- A cable bundle with a vacuum hose runs down the axis of a robot's turning column, through a fast hollow shaft. This part keeps the two from touching.
- Depths count from the top of the column's floor. The floor has a 17 mm hole, 10 mm deep, that opens below into a 25 mm recess.
- The shaft turns at up to 2,500 rpm. Its bore is 19 mm from 11 to 67.5 mm deep, then 18 mm down to 79.5. Six screw heads turn with it under its lower end, down to 82.5 mm; they leave a circle of 20 mm free.
- On the floor, screw heads leave a circle of 34 mm free.
- The part goes in from above and turns with the column.
- The bundle is 5.4 mm thick and twists by 168° each way. Below the shaft it bends aside to a clamp, 99 mm deep and 44 mm off the axis. Its plugs are drawn through too, so the passage should be as wide as possible.
- Clean-room air at 15 to 35 °C; 300 a year.

The liner is a thin tube that hangs from the column's floor and reaches 84 mm down, 4.5 past the shaft's lower end and 1.5 past the screw heads that spin under it, so the bundle stays off both. A liner of 81 mm would cover the shaft's edge but end 1.5 mm short of the heads' undersides, and the bundle could touch them where it bends aside.

The narrowest bore is 18 mm. A sleeve of 16.5 leaves 0.75 mm all round, and a 14 mm passage leaves a wall of 1.25. Both mouths flare to 15.2 mm over 4 mm, because the bundle twists and rubs there.

It needs no screws. A 22 mm collar rests on the floor, a 17.06 mm length sits tight in the 17 mm hole, and a barb of 17.6 mm snaps out below. On its way through, the barb is squeezed by 0.6 / 17.6 = 3.4%, which acetal stands. Acetal also slides well on cable jackets.

At 300 a year I turn it from rod; a mould for so plain a tube wouldn't pay.

The part in FreeCAD (millimetres):

```python
"""Cable liner. Keeps the cable bundle off the shaft's spinning bore; it sits tight in the column's floor, and its barb snaps out below."""

import FreeCAD as App
import Part
from FreeCAD import Vector

EDGE = 0.3  # broken edge and lead-in of turned pieces
DECK_TOP = 116
THETA_OUTPUT_Z = DECK_TOP + 20
FOOT_FLOOR_Z = THETA_OUTPUT_Z + 12
LINER_D, LINER_BORE, LINER_Z, LINER_BARB, LINER_BARB_L = 17, 14, 64, 0.3, 2.5  # it ends 1.5 below the screw heads that spin under the shaft
LINER_FLARE, LINER_FLARE_L = 0.6, 4  # of both mouths


def half_section(corners):
    points = [Vector(r, 0, z) for r, z in corners]
    return Part.Face(Part.makePolygon(points + points[:1]))


# heights above the liner's lower end
catch, floor, length = THETA_OUTPUT_Z + 1.9 - LINER_Z, FOOT_FLOOR_Z - LINER_Z, FOOT_FLOOR_Z + 2 - LINER_Z
sleeve, seat, flange = (LINER_D - 0.5) / 2, (LINER_D + 0.06) / 2, 22 / 2
barb, r = LINER_D / 2 + LINER_BARB, LINER_BORE / 2

liner = half_section([
    # outside, upward
    (sleeve - EDGE, 0),
    (sleeve, EDGE),
    (sleeve, catch - LINER_BARB_L),
    (barb, catch - 0.5),
    (barb, catch),
    (seat, catch),
    (seat, floor),
    (flange - EDGE, floor),
    (flange, floor + EDGE),
    (flange, length - EDGE),
    (flange - EDGE, length),
    # bore, downward
    (r + LINER_FLARE, length),
    (r, length - LINER_FLARE_L),
    (r, LINER_FLARE_L),
    (r + LINER_FLARE, 0),
]).revolve(Vector(0, 0, 0), Vector(0, 0, 1), 360)

result = liner
Part.show(result)
```
